A forklift mast is bolted between two chassis cheeks. Each side of the mast needs a flat seat for that joint. Origin: the rail's rear edge, at the level of the chassis floor; y forward, z up, in mm.

- The rail's outer face spans y = 0 to 121 and runs on upward. The edge of a 20 thick foot plate lies flush with it, from y = −89.5 to 0, z = 0 to 20. The pad is welded to both.
- The chassis seat stands 7 off the rail's face and covers y = −10 to 115, z = 105 to 565. Loose shims of 0.5 to 4 fill what remains.
- Six M16 screws pass through into the rail at y = 34.5 and 86.5, z = 150, 360 and 520.
- The joint carries 8.7 kN·m in its own plane.
- 800 a year, for indoor trucks.

The seat must stand clear of the weld beads, or the shims would rock on them. I make it a 5 mm S355 plate, laser-cut. Of the 7 mm gap that leaves 2 mm for shims, well inside their range of 0.5 to 4 in both directions.

The upper part is 105 mm wide and stays 8 mm inside both edges of the rail, so a fillet weld fits beside it on the rail's face. It ends at z = 555. Below z = 160 the plate widens rearward in a slope to y = −89.5, where it is 40 mm high. This tail laps the end of the foot plate and ties it to the rail.

The six holes are 17.5 mm. The farthest screw sees about 12 kN from the moment, which the clamped faces should carry by friction. The bolting face is therefore masked when the mast is powder-coated.

The part in CadQuery (millimetres):

```python
"""Mast pad. y and z run from the truck's datum: the rail's rear edge, at the level of the chassis floor, lies at y = 694.5, z = 40. x = 0 is the middle of the plate's thickness."""

import cadquery as cq

FLOOR_TOP = 40
RAIL_Y = 755
RAIL = (121, 70, 16)
PAD_X = 370
OUTER_X = 365
RAIL_BACK, RAIL_FRONT = RAIL_Y - RAIL[0] / 2, RAIL_Y + RAIL[0] / 2
MAST_BACK = 605
EDGE_BREAK = 0.2
CLEAR = {3: 3.4, 4: 4.5, 5: 5.5, 6: 6.6, 8: 9, 10: 11, 12: 13.5, 16: 17.5}


def grid(us, vs):
    return [(u, v) for u in us for v in vs]


def both(size, centre=0):
    return (centre - size, centre + size)


MAST_BOLTS = grid(both(26, RAIL_Y), (190, 400, 560))


def make_mast_pad():
    t = (PAD_X - OUTER_X) / 2
    bolt_holes = cq.Workplane("YZ").pushPoints(MAST_BOLTS).circle(CLEAR[16] / 2).extrude(2 * t, both=True)
    return (
        cq.Workplane("YZ")
        .polyline([
            (MAST_BACK, FLOOR_TOP),
            (RAIL_FRONT - 8, FLOOR_TOP),
            (RAIL_FRONT - 8, 595),
            (RAIL_BACK + 8, 595),
            (RAIL_BACK + 8, 200),
            (MAST_BACK, 80),
        ])
        .close()
        .extrude(t, both=True)
        .edges("|X and >Z")
        .fillet(10)
        .edges("|X")
        .edges(cq.selectors.NearestToPointSelector((0, RAIL_BACK + 8, 200)))
        .fillet(30)
        # A plate that is too large for the tumbler: the edges along its cuts are broken by hand.
        .faces("<X or >X")
        .edges()
        .chamfer(EDGE_BREAK)
        .cut(bolt_holes)
    )


result = make_mast_pad()
```
